The outer arm of a folding drone joins a hinge to a motor pod and carries the motor's leads inside. From the floor of the hinge's socket, which is 30.1 mm in bore and 37 mm deep, the motor's axis lies 300 mm out. The pod clamps a 30 mm diameter from 192 to 232 mm. M3 screws enter the arm from above and below at 31.3 mm, and from above at 212 mm, to stop it turning or pulling out. The rotor lifts with up to 135 N. A pair of heavy power leads and a signal pair must pass through. Crop spray and wash water wet the outside. The yearly need is 200.

Both ends call for a 30 mm round, so the wall and the material are what is left to choose. I take stock 6061-T6 tube with a 1 mm wall, which leaves a 28 mm bore for the leads. It is sawn to 232 mm, drilled in a jig and anodised.

At the mouth of the hinge socket, 263 mm from the motor, thrust bends the tube with 35.5 N m. Its section modulus is 639 mm³, so the stress is 56 MPa.

The hinge's screw holes are the weaker place, since they lie at the top and bottom where bending is greatest. There 36 N m on the remaining 552 mm³ gives 66 MPa, and perhaps three times that at the hole's edge. That is about 200 MPa against a yield near 275, even if the socket carried nothing.

The holes are 3.1 mm, close on an M3 screw, so that the pod cannot rock about the arm. One tube weighs 57 g.

The model, in FreeCAD:

```python
"""Arm tube."""

import FreeCAD as App
import Part
from FreeCAD import Vector

HINGE_R = 365
MOTOR_R = 700
TUBE_D = 30
ARM_WALL = 1
KEY_HOLE = {3: 3.1, 4: 4.1}
TONGUE_SOCKET = (35, 72)
TONGUE_SCREW_X = 66.3
POD_CLAMP = (-108, -68)
POD_KEY_X = -88


def bore(d, start, end):
    start, end = Vector(*start), Vector(*end)
    axis = end - start
    return Part.makeCylinder(d / 2, axis.Length, start, axis)


def tube(d, wall, z0, z1):
    outer = Part.makeCylinder(d / 2, z1 - z0, Vector(0, 0, z0))
    inner = Part.makeCylinder(d / 2 - wall, z1 - z0, Vector(0, 0, z0))
    return outer.cut(inner)


ARM_L = MOTOR_R + POD_CLAMP[1] - HINGE_R - TONGUE_SOCKET[0]
ARM_HOLES = [TONGUE_SCREW_X - TONGUE_SOCKET[0], ARM_L + POD_KEY_X - POD_CLAMP[1]]
d = TUBE_D
ends = (0, ARM_L)
across_x = ARM_HOLES
hole = KEY_HOLE[3]
wall = ARM_WALL

piece = tube(d, wall, *ends)
for z in across_x:
    piece = piece.cut(bore(hole, (-d, 0, z), (d, 0, z)))

result = piece.removeSplitter()
Part.show(result)
```
